In a servo motor's holding brake, a 5 mm thick friction disc must turn with the shaft yet slide freely along it while 16 N m is held, and this hub joins the two. It sits on a 25.035 mm shaft seat, against a shoulder at 0 and a snap ring at 22 mm, with an 8 x 7 x 18 key centred at 11 mm and standing 3 mm out of the shaft; the disc runs at 13 to 18 mm, beside a fixed plate with a 56 mm bore. At assembly the disc comes on blind from the rear, up to 1 mm off centre, after passing over a 47 mm bearing. The disc's bore will be cut to suit the hub with 0.1 mm of play, and 20,000 hubs a year are needed.

The bearing and the fixed plate leave a narrow band for the teeth. The roots are 48.5 mm across, so the disc's bore is 48.7 mm there and clears the 47 mm bearing. The tips are 53.5 mm, which leaves 1.25 mm to the plate.

Sixteen teeth share the 16 N m at about 39 N each. Teeth and keyway would be slow to cut in 20,000 pieces, but they come straight out of a sintering die. Only the bore is reamed, to 25 mm, for 0.035 mm of press.

The key could carry the torque alone: 1,280 N on 10 mm of straight flank, 3 mm high, is 43 MPa.

Over the last 3 mm the teeth shrink by 1.1 mm all round, just more than the disc can hang off centre, so it finds its way on while the shaft is rocked. The rocking is needed: the taper centres the disc, but cannot turn it where tooth meets tooth. At the other end a 0.5 mm chamfer starts the hub on the shaft.

The part in CadQuery (millimetres):

```python
"""Brake hub."""

import cadquery as cq

LEAD_IN = 0.5
HUB_KEY = (8, 7, 18, 4)
KEY_PLAY, KEY_HEADROOM = 0.02, 0.4
HUB_SEAT_D = 25
HUB_TEETH = 16
HUB_ROOT_D = 48.5
HUB_TIP_D = 53.5
HUB_LEN = 22
TOOTH_ROOT_W = 5.8
TOOTH_TIP_W = 3.6
HUB_NOSE = 1.1
HUB_NOSE_L = 3


def keyway(bore, key, length):
    """A hub's keyway on +X."""
    wide, high, _, depth = key
    out, width = bore / 2 + high - depth + KEY_HEADROOM, wide + KEY_PLAY
    start = bore / 2 - 3
    return (
        cq.Workplane("XY")
        .center((start + out) / 2, 0)
        .rect(out - start, width)
        .extrude(length)
        .edges("|Z")
        .fillet(0.3)
    )


def hub_teeth(play=0.0, z=0):
    root, tip = HUB_ROOT_D / 2 - 0.5 + min(play, 0), HUB_TIP_D / 2 + play
    root_w, tip_w = TOOTH_ROOT_W / 2 + play, TOOTH_TIP_W / 2 + play
    teeth = (
        cq.Sketch()
        .circle(HUB_ROOT_D / 2 + play)
        .parray(0, 0, 360, HUB_TEETH)
        .polygon([(root, -root_w), (tip, -tip_w), (tip, tip_w), (root, root_w), (root, -root_w)])
        .reset()
        .clean()
        .vertices()
        .fillet(0.6)
        .reset()
    )
    return teeth.moved(cq.Location(cq.Vector(0, 0, z)))


def hub_blank():
    """The teeth taper toward the rear, to find their way into the disc."""
    nose = (
        cq.Workplane("XY")
        .placeSketch(hub_teeth(0, HUB_LEN - HUB_NOSE_L), hub_teeth(-HUB_NOSE, HUB_LEN))
        .loft(ruled=True)
    )
    return cq.Workplane("XY").placeSketch(hub_teeth()).extrude(HUB_LEN - HUB_NOSE_L).union(nose)


hub = (
    hub_blank()
    .faces("<Z")
    .workplane(origin=(0, 0, 0))
    .cskHole(HUB_SEAT_D, HUB_SEAT_D + 2 * LEAD_IN, 90)
    .cut(keyway(HUB_SEAT_D, HUB_KEY, HUB_LEN))
)

result = hub
```
